We need a thin vane that swings between the turns of an RF coil and pushes its field out by eddy currents, lowering the inductance. Nine go in each match box, 2,700 a year.

Take the vane shaft's axis as datum. The shaft is 12 mm in diameter, with 1.8 mm slots cut from both sides that leave a 6 mm web. The coil's axis is parallel, 39.6 mm away; its bore is 43.5 mm, its outside 60.5 mm, with 9.2 mm of air between turns. The slots lean 6.58 degrees with the winding. Keep 3 mm from the copper.

At mid-swing the vane points 49 degrees below the line to the coil's axis, and it moves 30 degrees each way. It should fill the bore at one end and leave it at the other. Floor and coil carrier are 55 mm from the datum. Frequency is 13.56 MHz. Expect up to 5 W of heat in each vane, shed to moving air.

At 13.56 MHz the current runs only about 0.02 mm deep in copper, so a solid copper vane would carry no more than a faced one and would weigh more. A board house routs the vane from 1.6 mm FR4 with copper on both faces. The fork stays bare, for epoxy.

In a 9.2 mm space, 1.6 mm leaves 7.6 mm for the two faces together. The slant uses some of that, so the 3 mm must be measured.

The blade is a sickle, 32 mm wide on a 35 mm radius. Swung in, the centre of its round leading end lies within 6 mm of the coil's axis. Swung out, the whole end stays 24 mm from that axis, beyond the bore's 21.75 mm radius. The tail trails outside the turns, where the air can cool it. The reach of 51 mm leaves 4 mm to the floor and the carrier.

The fork's 6.3 mm gap straddles the 6 mm web, and its legs run 3 mm past the shaft's axis to give the epoxy length.

The part in CadQuery (millimetres):

```python
"""Vane."""

import math
import cadquery as cq

VANE_T = 1.6
VANE_SHAFT = 12
VANE_WEB = 6
VANE_STEM = 13
SICKLE_R, SICKLE_W, SICKLE_FROM, SICKLE_ARC = 35, 32, 76, 54  # its tail stays outside the coil and sheds the heat


def polar(radius, angle, centre=(0, 0)):
    return centre[0] + radius * math.cos(math.radians(angle)), centre[1] + radius * math.sin(math.radians(angle))


fork, root, stem, tail = VANE_WEB / 2 + 0.15, VANE_SHAFT / 2 + 0.05, VANE_STEM / 2, SICKLE_FROM + SICKLE_ARC
heel = polar(SICKLE_W / 2, tail + 105, polar(SICKLE_R, tail))

# stem, with its foot corners rounded
vane = (
    cq.Workplane("XY")
    .polyline([(stem, -3), (stem - 2, SICKLE_R), heel, (-stem, -3)])
    .close()
    .extrude(VANE_T)
    .edges("|Z").edges("<Y")
    .fillet(1)
)

# fork, open at the foot
slot = cq.Workplane("XY").rect(2 * fork, 2 * root).extrude(VANE_T).edges("|Z").fillet(1.6)
vane = vane.cut(slot)

# sickle, an arc with round ends
inner, outer, middle = SICKLE_R - SICKLE_W / 2, SICKLE_R + SICKLE_W / 2, SICKLE_FROM + SICKLE_ARC / 2
sickle = (
    cq.Workplane("XY")
    .moveTo(*polar(outer, SICKLE_FROM))
    .threePointArc(polar(outer, middle), polar(outer, tail))
    .threePointArc(polar(SICKLE_W / 2, tail + 90, polar(SICKLE_R, tail)), polar(inner, tail))
    .threePointArc(polar(inner, middle), polar(inner, SICKLE_FROM))
    .threePointArc(polar(SICKLE_W / 2, SICKLE_FROM - 90, polar(SICKLE_R, SICKLE_FROM)), polar(outer, SICKLE_FROM))
    .close()
    .extrude(VANE_T)
)

# the inside corner between stem and sickle
vane = (
    vane.union(sickle)
    .edges("|Z")
    .edges(cq.selectors.NearestToPointSelector((stem, inner, VANE_T / 2)))
    .fillet(3)
)

result = vane
```
